We need the motor shaft of a hollow robot joint, turning at 3600 rpm with 0.9 N m at its peak. A 10.4 mm tube stands inside it and must not touch. Positions are from the gear's rear face. Ahead of it: a wave generator with a 14 mm D bore from 0.5 to 6.5 mm, and a 13 mm lip seal from 9 to 12 mm. Behind it: a 15 mm lip seal up to 3 mm, 15 × 24 × 5 bearings starting at 3.5 and 28.5 mm, a 17.5 mm bore magnet rotor from 12 to 23.5 mm between them, then a brake disc with a 14 mm D bore and a code ring with a round 14 mm bore, out to 49 mm. Both bearings press on from the ends. Three joints an arm make 900 a year.

The tube fixes the inside: an 11 mm bore leaves 0.3 mm all round. Everything outside steps down from the middle, so each part slides on from its own end.

A 20 mm collar stops the magnet rotor, which is bonded on a 17.5 mm seat. The bearing journals are ground to 15.01 mm for a light press. The 15 mm seal's track is 14.92 mm, so the front bearing passes without scratching it. The nose is 12.9 mm for the small seal.

Both D seats are 13.98 mm with a flat 6.5 mm from the axis. That leaves 1 mm of wall, and 0.9 N m puts about 900 / (2 × 122 × 1) = 4 MPa into it, so the thin wall is safe.

I turn it in collets from 303 stainless, which cuts cleanly and won't rust in damp air, then mill the flats and plunge-grind the journals and both seal tracks, as a turned track's spiral would pump grease past the lip. It comes out 60.5 mm long.

Bare 303 is too soft for the seals, though. At 3600 rpm the 14.92 mm track runs at 2.8 m/s, where a lip wants about 45 HRC; 303 bar has some 20, and heat won't harden it. The lips would wear grooves and let grease through toward the motor and brake. So both tracks get hard chrome, which is over 60 HRC. I turn them to 14.86 and 12.84 mm and have them plated before the grinding, with all else masked so that the D seats and journals keep their fits. Grinding them back to 14.92 and 12.9 mm leaves 0.03 mm of chrome. The model below has both tracks at their finished sizes.

CAD program (CadQuery, mm):

```python
"""Large rotor shaft. Z points ahead; z = 0 is the gear's front, and its rear face, the brief's datum, lies at z = -22."""

import math
import cadquery as cq

CAP_THICK = 7
ring, spline, stator_length = 14, 8, 16.5

floor = 4 - ring  # of the flexspline's cup
back = -(ring + spline)  # the gear's rear face
wall = back - 8.5  # rear of the housing's bearing wall
winding = wall - 1  # front of the stator
rear = winding - stator_length - 2.5  # the housing's rear face
cap = rear - CAP_THICK
shaft_end = cap - 13.5

BEARING_BORE = 15
BEARING_WIDTH = 5
NOSE_SEAL = 13
SHAFT_BORE, SHAFT_END, SHAFT_FLAT, ROTOR_SEAT, ROTOR_COLLAR, CAM_WIDTH = 11, 14, 6.5, 17.5, 20, 6


def chamfered(points):
    """Corners (diameter, z) or (diameter, z, chamfer) as plain points."""
    out = []
    for before, here, after in zip(points[-1:] + points[:-1], points, points[1:] + points[:1]):
        if len(here) == 2:
            out.append(tuple(here))
            continue
        for other in (before, after):
            share = here[2] / math.hypot((other[0] - here[0]) / 2, other[1] - here[1])
            out.append((here[0] + (other[0] - here[0]) * share, here[1] + (other[1] - here[1]) * share))
    return out


JOURNAL, SEAL_TRACK, NOSE = BEARING_BORE + 0.01, BEARING_BORE - 0.08, NOSE_SEAL - 0.1  # ground, the seals' two tracks in hard chrome that stays 0.03 thick; a bearing passes them without touching
SHAFT_TIP = SHAFT_END - 0.02

# A shaft's nose, which reaches into the flexspline's seal, and its seat for the wave generator.
cam, tip = back + 0.5, floor - 0.5
gear_end = [(SHAFT_BORE, tip, 0.2), (NOSE, tip, 0.4), (NOSE, cam + CAM_WIDTH), (SHAFT_TIP, cam + CAM_WIDTH, 0.2), (SHAFT_TIP, cam)]

magnet, bearing = winding - 2.5, wall + BEARING_WIDTH
section = [*gear_end, (SEAL_TRACK, cam, 0.2), (SEAL_TRACK, bearing + 0.5), (JOURNAL, bearing), (JOURNAL, wall), (ROTOR_SEAT, wall),
           (ROTOR_SEAT, wall - 1.5), (ROTOR_COLLAR, wall - 1.5), (ROTOR_COLLAR, magnet), (ROTOR_SEAT, magnet), (ROTOR_SEAT, rear, 0.2), (JOURNAL, rear),
           (JOURNAL, cap - 0.5, 0.2), (SHAFT_TIP, cap - 0.5), (SHAFT_TIP, shaft_end, 0.3), (SHAFT_BORE, shaft_end, 0.3)]
flats = [(cam, cam + CAM_WIDTH), (shaft_end, cap - 0.5)]

shaft = (
    cq.Workplane("XZ")
    .polyline([(d / 2, z) for d, z in chamfered(section)])
    .close()
    .revolve(360, (0, 0), (0, 1))
)
for z0, z1 in flats:
    shaft = shaft.cut(
        cq.Workplane("XY", origin=(SHAFT_FLAT, 0, z0)).box(2, SHAFT_END, z1 - z0, centered=(False, True, False))
    )

result = shaft
```
